- Bottom shell of a mains-powered bench station; 2,000 a year.
- In mm: x forward from the station's rear, y from its centreline, z up from the bench.
- Deck: lower edge at z 42, 160 wide, front at x 267, corners R25, curving up R12 behind x 23. Its skirt is 1.3 thick up to z 44.2. Four M3-threaded bosses end at z 50, x 70 and 212, y ±67.5.
- Steel chassis: underside z 17, edges y ±60, 3.4 holes at x 32 and 225, y ±46. Screw heads hang to z 14.6 at x 101 and 205, y 10 and 50.
- Rear cover: takes over behind x 18; shared heel R28.
- Four feet, 18 across, 8 high: x 43 and 234, y ±63.
- Loads: 110 N on any deck boss, 30 N on each rear chassis hole.
- About 7 m³/h of air enters low at the front; fingers must not.
- Buffer drips; wiping with 70% ethanol.

The base must carry deck and chassis, let air in and keep spills and fingers out. It encloses mains parts, so I chose flame-rated PC-ABS V0, injection moulded with 3 mm walls. Every hole lies along z, so the mould needs no slides.

- **Rim:** a lip about 1.3 thick rises to z 44 inside the deck's skirt, with 0.4 between them. Spills run off outside.
- **Deck wells:** four hollow posts rise to z 50, so short screws reach the deck from below. They are 11 across at the top and clear the chassis by 1.4. Under 110 N, the 58 mm² ring sees 110/58 = 1.9 MPa.
- **Chassis bosses:** they stand 6 above the floor, which leaves 3.6 under the hanging screw heads.
- **Insert holes:** those for chassis and feet are blind, so they open no path for liquid.
- **Ribs:** four, 5 high, stiffen the floor and stop 1 below the chassis. The outer two also brace the wells.
- **Air:** 17 slots, 3 wide, face down, away from drips. Their 815 mm² passes 7 m³/h at about 2.4 m/s.

CAD program (build123d, mm):

```python
"""Base."""

from functools import cache
from math import radians, tan
from build123d import *

LENGTH = 267
HALF = 80
WALL, DRAFT, FLANK_DRAFT, PROW_DRAFT = 3, 1, 0.75, 7
BOTTOM, WAIST, DECK, NECK = 8, 42, 67, 92.5  # heights: underside, base seam, deck, the deck's upper edge at the rear
HEEL_R, NOSE_R, OUTER_R, INNER_R = 28, 25, 6, 4.5
BACK_SEAM = 10
BASE_SEAM = 18.5
SEAM_R = 12
GAP = 0.2
THROAT = 30
THROAT_R = 6
RAIL_Y, RAIL_W, RAIL_TOP, RAIL_END, RAIL_NOSE_R = 43.5, 19, 72, 236, 6
BLOCK_X, BLOCK_TOP, BLOCK_LEAN = 44, 91, 0.2
FAR = 300  # beyond every shell
LAP = 2
LIP_INSET = 1.7
REBATE_INSET = 1.3
LIP_START = 26
RIB, RIB_H, RIB_XS = 1.4, 5, (70, 117, 165, 212)  # cross ribs of base and deck
VENT_W, VENT_PITCH, VENT_X, VENT_L, VENTS = 3, 5.5, 244, 18, 17  # air slots
BOSS_D, WELL_D, WELL_BORE, INSERT_D, INSERT_L, CLEAR_D = 8, 11, 7, 4, 5, 3.4  # M3 screws in inserts
BOSS_Y = 67.5
BASE_WELL = 45
ROOT_R = 0.75
FOOT_XS = (43, 234)
FOOT_Y = 63
FLOOR_Z = 17
ON = (Align.CENTER, Align.CENTER, Align.MIN)
UP, DOWN, FORE, AFT, SIDES = (0, 0, 1), (0, 0, -1), (1, 0, 0), (-1, 0, 0), (-1, 1)


def lean(height, angle=DRAFT):
    return height * tan(radians(angle))


def on_seam(z, ahead=0):
    """The side-view point at z of the seam between the rear cover and the deck."""
    return BACK_SEAM + lean(abs(z - NECK)) + ahead, z


def seats(way, points):
    """Places whose z axis points the given way: for a screw, from the joint face toward its head."""
    return [Location(p, (0, {UP: 0, DOWN: 180, FORE: 90, AFT: -90}[way], 0)) for p in points]


FOOT_SEATS = seats(DOWN, [(x, s * FOOT_Y, BOTTOM) for x in FOOT_XS for s in SIDES])
CHASSIS_SEATS = seats(UP, [(x, s * 46, FLOOR_Z) for x in (32, 225) for s in SIDES])
DECK_SEATS = seats(DOWN, [(x, s * BOSS_Y, 50) for x in (RIB_XS[0], RIB_XS[-1]) for s in SIDES])
HEEL_SEAM = [(BASE_SEAM - lean(80), WAIST - 80), (BASE_SEAM + lean(10), WAIST + 10)]
DECK_SIDE = [(*on_seam(WAIST), SEAM_R), (FAR, WAIST), (FAR, NECK), on_seam(NECK)]
BASE_SIDE = [*HEEL_SEAM[::-1], (FAR, WAIST - 80), (FAR, WAIST + 10)]


def outline(corners):
    """A polygon; a corner with a third number is rounded to that radius."""
    with BuildSketch() as shape:
        Polygon(*dict.fromkeys(c[:2] for c in corners), align=None)
        for x, y, radius in (c for c in corners if len(c) == 3):
            fillet(shape.vertices().sort_by_distance((x, y))[0], radius)
    return shape.sketch


def across(corners, half=150, grow=0):
    """A side outline drawn out to both sides."""
    with BuildPart() as prism:
        with BuildSketch(Plane.XZ):
            add(outline(corners))
            if grow:
                offset(amount=grow, kind=Kind.INTERSECTION)
        extrude(amount=half, both=True)
    return prism.part


def skin(corners, seam, pull, inset, edge_r, nose_r=0, half=HALF):
    """A shell's solid form, inset from its outside: the flanks lean in from the seam, nose and edges are rounded."""
    with BuildPart() as form:
        add(across(corners, half + 5, -inset))
        for s in SIDES:
            flank = Plane(Vector(seam) + (0, s * (half - inset)), z_dir=Vector(pull) * lean(1, FLANK_DRAFT) + (0, s))
            split(bisect_by=flank, keep=Keep.BOTTOM)
        if nose_r:
            fillet(form.faces().sort_by(Axis.X)[-1].edges().filter_by(Axis.Y, reverse=True), nose_r - inset)
        if edge_r > inset:
            flats = form.faces().filter_by(GeomType.PLANE).sort_by(Axis.Y)
            fillet([f.edges().sort_by(Axis.X)[0] for f in (flats[0], flats[-1])], edge_r - inset)
    return form.part


@cache
def base_form(inset):
    side = [(0, BOTTOM, HEEL_R), (LENGTH - lean(WAIST - BOTTOM, PROW_DRAFT), BOTTOM),
            (LENGTH + lean(20, PROW_DRAFT), WAIST + 20), (0, WAIST + 20, 8)]
    return skin(side, (0, 0, WAIST), DOWN, inset, OUTER_R, NOSE_R)


@cache
def deck_form(inset):
    side = [(0, WAIST - 20, 8), (LENGTH + lean(20), WAIST - 20), (LENGTH - lean(DECK - WAIST), DECK),
            (THROAT + lean(NECK - DECK), DECK, THROAT_R), (THROAT - lean(20), NECK + 20, 8), (0, NECK + 20, 8)]
    rail = [(THROAT - 15, DECK - 10, 4), (RAIL_END + 5, DECK - 10), (RAIL_END, RAIL_TOP), (BLOCK_X, RAIL_TOP, 1),
            (BLOCK_X - BLOCK_LEAN, BLOCK_TOP, 1.5), (THROAT - 15, BLOCK_TOP, 4)]
    with BuildPart() as form:
        add(skin(side, (0, 0, WAIST), UP, inset, INNER_R, NOSE_R))
        with GridLocations(0, 2 * RAIL_Y, 1, 2):
            add(skin(rail, (0, 0, DECK), UP, inset, 1, RAIL_NOSE_R, RAIL_W / 2))
        if not inset:
            fillet(form.edges(Select.NEW), 1.2)
    return form.part


def base_zone():
    return across(BASE_SIDE) - across(DECK_SIDE, grow=GAP)


def shell(form, zone, lip=None, rebate=None):
    """The wall of a form within its zone; its inner half runs on as a lip, or is cut back as a rebate."""
    with BuildPart() as wall:
        add(form(0) & zone)
        if lip:
            add(form(LIP_INSET) & lip)
        add(form(WALL), mode=Mode.SUBTRACT)
        if rebate:
            add(form(REBATE_INSET) & rebate, mode=Mode.SUBTRACT)
    return wall.part


def boss(length, d=BOSS_D):
    """A drafted post behind a joint face."""
    return Solid.make_cone(d / 2, d / 2 + lean(length), length, -Plane.XY)


def well(length):
    """A drafted post on the screw's side of a joint face."""
    return Solid.make_cone(WELL_D / 2, WELL_D / 2 + lean(length), length)


def well_bore(length):
    with BuildPart() as bore:
        Cylinder(CLEAR_D / 2, WALL, align=ON)
        with Locations((0, 0, WALL)):
            Cone(WELL_BORE / 2, WELL_BORE / 2 + lean(length), length, align=ON)
    return bore.part


def insert_hole(depth=INSERT_L + 1):
    return Solid.make_cone(INSERT_D / 2 + 0.01, INSERT_D / 2 + 0.01 - lean(depth, 0.6), depth, -Plane.XY)


def rib(length, height):
    """A drafted rib along y, with its crest at the origin."""
    root = RIB / 2 + lean(height)
    return across([(-root, -height), (root, -height), (RIB / 2, 0), (-RIB / 2, 0)], length / 2)


def vents():
    with BuildPart() as slots:
        with BuildSketch(Plane((VENT_X, 0, BOTTOM))), GridLocations(0, VENT_PITCH, 1, VENTS):
            SlotOverall(VENT_L, VENT_W)
        extrude(amount=WALL, taper=2 * DRAFT)
    return slots.part


with BuildPart() as base:
    with Locations(DECK_SEATS):
        add(well(BASE_WELL))
    with Locations(CHASSIS_SEATS):
        add(boss(10))
    with Locations([p.position + (0, 0, INSERT_L + 3) for p in FOOT_SEATS]):
        add(boss(10))
    with Locations([(x, 0, BOTTOM + WALL + RIB_H) for x in RIB_XS]):
        add(rib(2 * HALF, 10))
    add(base_form(2), mode=Mode.INTERSECT)
    lip = across([(LIP_START - 1, WAIST - 1), (FAR, WAIST - 1), (FAR, WAIST + LAP), (LIP_START, WAIST + LAP)])
    add(shell(base_form, base_zone(), lip & deck_form(LIP_INSET)))  # it rises inside the deck's skirt, so that spills run off
    fillet(base.edges(Select.NEW).filter_by(lambda e: e.is_closed), ROOT_R)
    with Locations(DECK_SEATS):
        add(well_bore(BASE_WELL), mode=Mode.SUBTRACT)
    with Locations(CHASSIS_SEATS + FOOT_SEATS):
        add(insert_hole(), mode=Mode.SUBTRACT)
    add(vents(), mode=Mode.SUBTRACT)

result = base.part
```
